Design the body of a wheeled bin that catches wet metal chips behind a machine tool. Two square spouts, 100 mm wide, end 281 mm above the floor, centred 365 mm to each side of the machine's middle and 200 mm behind the base's rear face. The bin rolls in under them from behind and must hold at least 50 L. A proximity switch stops the chip augers when the bin is away: its face is 425 mm left of the middle, 235 to 303 mm above the floor and 7 to 47 mm behind the base's rear face, and it must find steel a few millimetres off. End plates, castor brackets and a handle are welded on later. With its rear plate the body may reach 295 mm behind the base, and it needs 15 mm of ground clearance. Yearly need: 400.

The body is a single U of 2 mm DC01, laser cut and bent, open at front and rear for the end plates. Two bends make floor and both side walls, so the only seams to weld tight are at the ends. It is powder coated after welding.

Width follows from spouts and switch together. At 844 mm outside, the walls stand 5 mm beyond the spouts' outer edges, and the left wall passes the switch at 3 mm. The top edge is at 277 mm, 4 under the spouts: enough to roll in, too little for chips to fly out. The floor is 20 mm above the ground.

The sheet is 286 mm long and reaches 293 mm behind the base, before the rear end plate. Inside it measures 840 x 286 x 255 mm, which is 61 L to the brim. Chips heap under the two spouts, so the usable share is smaller and someone should level them now and then. Arms then pass over the walls' top edges, which would cut them if left sharp from the laser: both are broken by 0.3 mm, inside and outside, before the bin is coated.

CAD program (FreeCAD, mm):

```python
"""Chip bin, where it stands in the machine: x = 0 is the machine's middle, z = 0 the floor, and the base's rear face lies at y = 1930, with y growing to the rear."""

import FreeCAD as App
import Part
from FreeCAD import Vector

SHEET = 2
EDGE_BREAK = 0.3  # on the cut edges that a hand meets


def block(half, front, rear, under, top, radius):
    """A box centred on x = 0, with its two lower edges along Y rounded."""
    box = Part.makeBox(2 * half, rear - front, top - under, Vector(-half, front, under))
    edges = [e for e in box.Edges if abs(e.CenterOfMass.x) > half - 0.01 and e.CenterOfMass.z < under + 0.01]
    return box.makeFillet(radius, edges)


TROUGH_REAR = 2225
TROUGH_HALF = 425
TROUGH_FLOOR = 285
SPOUT_UNDER = TROUGH_FLOOR - 4
BIN_HALF, BIN_FRONT, BIN_UNDER, BIN_TOP = TROUGH_HALF - 3, 1935, 20, SPOUT_UNDER - 4  # the wheeled chip bin

# bent sheet with an inside radius of one thickness, open at the top and at both ends
front, rear = BIN_FRONT + SHEET, TROUGH_REAR - SHEET
outside = block(BIN_HALF, front, rear, BIN_UNDER, BIN_TOP, 2 * SHEET)
inside = block(BIN_HALF - SHEET, front - 10, rear + 10, BIN_UNDER + SHEET, BIN_TOP + 10, SHEET)
tub = outside.cut(inside)

# arms pass over the walls' top edges; the ends stay square for welding
brims = [e for e in tub.Edges if e.CenterOfMass.z > BIN_TOP - 0.01 and e.Length > SHEET + 0.01]
tub = tub.makeChamfer(EDGE_BREAK, brims)

result = tub
Part.show(result)
```
